- One pole of a robot's charging contact. Sprung pins of a dock press on it from outside; 29.2 V, 3 A.
- Datum: the outer face of the round body, radius 230 mm, at the middle of the docking side.
- The pins may land up to 25 mm to either side. The other pole lies 15 mm above.
- It is mounted in an insulating block, whose outer face is 100 mm wide and whose back is 18 mm behind the datum.
- Behind the block it connects to one cable, which ends in a 0.8 mm thick ring lug for M4.
- Many dockings a day; the surface must keep conducting.
- Quantity: 400 a year.

The contact needs a smooth curved face, two fixings and a terminal. A single 4 mm brass rod gives all three when bent to a wide U, with no joint in the current path. Its 12.6 mm² is ample for 3 A. Nickel plating keeps the surface from tarnishing.

The front is an arc of 230 mm radius, like the body, so it stands out evenly. A pin 25 mm to the side meets it only 1.4 mm farther back, which its spring takes up. The rod's middle line lies on the body's face, which leaves 2 mm standing proud for the pins. The arc spans 8 degrees each way, 32 mm to a side against the 25 mm asked.

Bends of 6 mm radius turn the ends inward as two parallel legs, 74.3 mm apart. They end 27 mm behind the datum. Nut, lug and nut reach 18 + 3.2 + 0.8 + 3.2 = 25.2 mm. The last 11 mm of each leg are threaded M4, so the thread starts inside the block and the first nut can pull tight.

CAD program (CadQuery, mm):

```python
"""Contact bar."""

import math
import cadquery as cq

BODY_R = 230
BAR_D = 4
BAR_BEND = 6
BAR_ANGLE = 8
BAR_LEG_X = (BODY_R - BAR_BEND) * math.sin(math.radians(BAR_ANGLE)) + BAR_BEND
BAR_BEND_Y = BODY_R - (BODY_R - BAR_BEND) * math.cos(math.radians(BAR_ANGLE))
BAR_END = 27


def turned(angle, x, y):
    """A point of the plan, turned about the origin."""
    c, s = math.cos(math.radians(angle)), math.sin(math.radians(angle))
    return x * c - y * s, x * s + y * c


def shifted(at, points):
    return [(at[0] + x, at[1] + y) for x, y in points]


side = [turned(s * BAR_ANGLE, 0, -BODY_R) for s in (-1, 0, 1)]
left, middle, right = shifted((0, BODY_R), side)
path = (
    cq.Workplane("XY")
    .moveTo(-BAR_LEG_X, BAR_END)
    .lineTo(-BAR_LEG_X, BAR_BEND_Y)
    .tangentArcPoint(left, relative=False)
    .threePointArc(middle, right)
    .tangentArcPoint((BAR_LEG_X, BAR_BEND_Y), relative=False)
    .lineTo(BAR_LEG_X, BAR_END)
    .wire()
)
bar = (
    cq.Workplane("XZ", origin=(-BAR_LEG_X, BAR_END, 0))
    .circle(BAR_D / 2)
    .sweep(path)
)

result = bar
```
